Sheet panels on a machine cabinet hang clear of its tubular steel frame. This part is the fixed point between frame and panel.

Requirements:

- The panel's outer face lies 28 mm from the frame's face, and the panel is 2 mm thick.
- The part is permanently fixed to a flat steel face and takes an M6 screw 16 mm long from its free end.
- The same piece also serves as an earthing point inside a panel. There a cable lug sits under the screw, which may then enter by almost its whole length.
- On the front and rear headers, the panels above the doors, the piece is welded to the panel instead. An M6 screw 20 mm long then reaches it through the frame's 5 mm wall and enters by 15 mm.
- The heaviest panel weighs 20 kg and has four such points. The upper two may have to carry it alone, 100 N each.
- Screw positions must match the panel although the frame distorts in welding.
- Indoor use, painted with the frame; 360 needed a year.

At 360 a year, a plain round piece parted off bright bar is the cheapest shape, and S235 welds to the frame without trouble. The length follows from the gap: 28 − 2 = 26 mm.

I choose 14 mm diameter, which leaves 4 mm of metal around the M6 thread. With 100 N at the free end, the weld end sees 2600 N mm on a section modulus of 269 mm³, about 10 MPa.

The thread is 18 mm deep, so a 16 mm screw cannot bottom even with only a thin lug under its head. The hole is blind, and about 4 mm of solid steel remains at the welded end. Threads are drilled and tapped through a template after welding, so the frame's distortion does not reach the panel. On the front and rear headers the screw holes are in the frame instead, so these too must be drilled through the same template after the frame is welded. The frame has these holes: 6.6 mm in the wall against the piece, and 13 mm in the opposite wall to let the screw's head and the key through. Painted all over, the piece would insulate the earth cable's lug, so I have its free end and thread masked before painting, with a flanged silicone plug. The steel there stays bare, and a film of grease at assembly keeps rust off. Both ends have 0.5 mm chamfers.

The part in OpenSCAD (millimetres):

```openscad
// Panel boss.
// Welded on the frame, behind a header, or in a panel as its earth stud; tapped M6.

$fn = 96;

SKIN = 2;
STAND_OFF = 28;  // outer face of the skins, from the frame
BOSS_D = 14;
PITCH = 1;  // M6, ISO 261
CHAMFER = 0.5;

long = STAND_OFF - SKIN;
eps = 0.01;

// A tapped hole down from z = 0 that ends in the drill's point; the core drill goes further than the full size.
module tap(d, depth, pitch, point = 140) {
    core = d - pitch;
    end = depth + 3 * pitch;
    rotate_extrude()
        polygon([
            [0, eps],
            [d / 2, eps],
            [d / 2, -depth],
            [core / 2, -depth],
            [core / 2, -end],
            [0, -end - core / 2 / tan(point / 2)]
        ]);
}

// A round bar, chamfered at both ends.
module bar(d, h, c) {
    rotate_extrude()
        polygon([
            [0, 0],
            [d / 2 - c, 0],
            [d / 2, c],
            [d / 2, h - c],
            [d / 2 - c, h],
            [0, h]
        ]);
}

module panel_boss() {
    difference() {
        bar(BOSS_D, long, CHAMFER);
        // masked before painting, with the free end: an earth lug needs bare steel
        translate([0, 0, long])
            tap(6, 18, PITCH);
    }
}

panel_boss();
```
